One wheel at the rear of a desktop engine has three jobs: crank for a light link, belt drive for the generator, and extra flywheel mass.

From its inner end (the datum, next to a bearing whose turning ring is 5.2 mm across):
- belt centre at 2.0 mm; 1 mm square rubber belt, running corner down;
- shaft 3.98 mm, with a flat 1.6 mm from the axis between 3.3 mm and the shaft's end at 7.2 mm, for an M2.5 x 5 set screw;
- M1.6 x 5 crank pin with a 1.8 mm long bush, seated at 7.4 mm, 8 mm from the axis and opposite the flat.

The generator's pulley runs the belt on 6.4 mm diameter and needs at least 4.5 turns per engine turn. The flywheel has 4.1 kg·mm²; the two must store 35 mJ at 1,000 rpm. A fork comes within 19 mm of the axis beyond 5.4 mm from the datum. Make 3,000 yearly.

The energy target needs 6.4 kg·mm² in all, so 2.3 from this wheel. In brass C360 it has about 3.5; in aluminium the same shape would have 1.1 and fail.

The rim is 33.5 mm across and 3.2 thick, with a 90° vee groove 1.1 mm deep that fits the belt's corner. The belt runs on 32.7 mm, which gives 32.7/6.4 = 5.1 to 1.

A 19.5 mm hub rises beyond the rim to 7.4 mm. It carries the crank pin's M1.6 thread and, opposite, the set screw at 5.3 mm, so that this hole passes beside the rim and never cuts the belt groove. A boss 5.1 mm across and 0.4 high meets only the bearing's turning ring. Hub, groove and bore are turned in one chucking, so the belt runs true; both threads are made in a jig.

CAD program (CadQuery, mm):

```python
"""Crank pulley."""

from math import radians, tan
import cadquery as cq

PITCH = {1.6: 0.35, 2: 0.4, 2.5: 0.45, 3: 0.5, 4: 0.7}
CLEAR = {2.5: 2.8, 3: 3.4, 4: 4.5}
EDGE = 0.3  # broken edge of turned pieces
SHAFT_D = 4
THROW = 8
WHEEL_D = 39.5
HUB_D = 19.5
WHEEL_T = 7.4
BOSS_D = 5.1
BOSS_H = 0.4
SET_M = 2.5
SET_SEAT = 8
PULLEY_SET_Z = 5.3
PULLEY_D, PULLEY_T, BELT_GROOVE_H = 33.5, 3.2, 1.1  # with a 90 degree vee groove
PIN_M = 1.6
PIN_TAP = 4


def drilled(d, depth):
    """A blind hole down from z = 0 that ends in the drill's point."""
    return (
        cq.Workplane("XZ")
        .polyline([(0, 0), (0, -depth - d / 2 / tan(radians(59))), (d / 2, -depth), (d / 2, 0)])
        .close()
        .revolve(360, (0, 0, 0), (0, 1, 0))
    )


def tapped(m, depth):
    """A blind thread down from z = 0, drilled two pitches deeper."""
    core = drilled(m - PITCH[m], depth + 2 * PITCH[m])
    return cq.Workplane("XY").circle(m / 2).extrude(-depth).union(core)


def crank_holes(set_z, access_d):
    """What this wheel has cut out: the shaft's bore, the crank pin's thread and the set screw's hole opposite."""
    pin_hole = tapped(PIN_M, PIN_TAP).translate((THROW, 0, WHEEL_T))
    seat = cq.Workplane("YZ", origin=(-SET_SEAT, 0, set_z))
    set_hole = seat.circle(SET_M / 2).extrude(SET_SEAT)
    access = seat.circle(access_d / 2).extrude(-(WHEEL_D / 2 - SET_SEAT))
    return (
        cq.Workplane("XY")
        .circle(SHAFT_D / 2)
        .extrude(WHEEL_T)
        .union(pin_hole)
        .union(set_hole)
        .union(access)
    )


def belt_groove(d):
    """The vee in a rim of that diameter, about z = 0."""
    return (
        cq.Workplane("XZ")
        .moveTo(d / 2, 0)
        .polygon(4, 2 * BELT_GROOVE_H)
        .revolve(360, (0, 0, 0), (0, 1, 0))
    )


holes, groove = crank_holes(PULLEY_SET_Z, CLEAR[SET_M]), belt_groove(PULLEY_D)

boss = cq.Workplane("XY").circle(BOSS_D / 2).extrude(BOSS_H)
hub = (
    cq.Workplane("XY", origin=(0, 0, BOSS_H))
    .circle(HUB_D / 2)
    .extrude(WHEEL_T - BOSS_H)
    .faces(">Z")
    .edges()
    .chamfer(EDGE)
)
pulley = (
    cq.Workplane("XY", origin=(0, 0, BOSS_H))
    .circle(PULLEY_D / 2)
    .extrude(PULLEY_T)
    .edges("%CIRCLE")
    .chamfer(EDGE)
    .union(hub)
    .union(boss)
    .cut(groove.translate((0, 0, BOSS_H + PULLEY_T / 2)))
    .cut(holes)
)

result = pulley
```
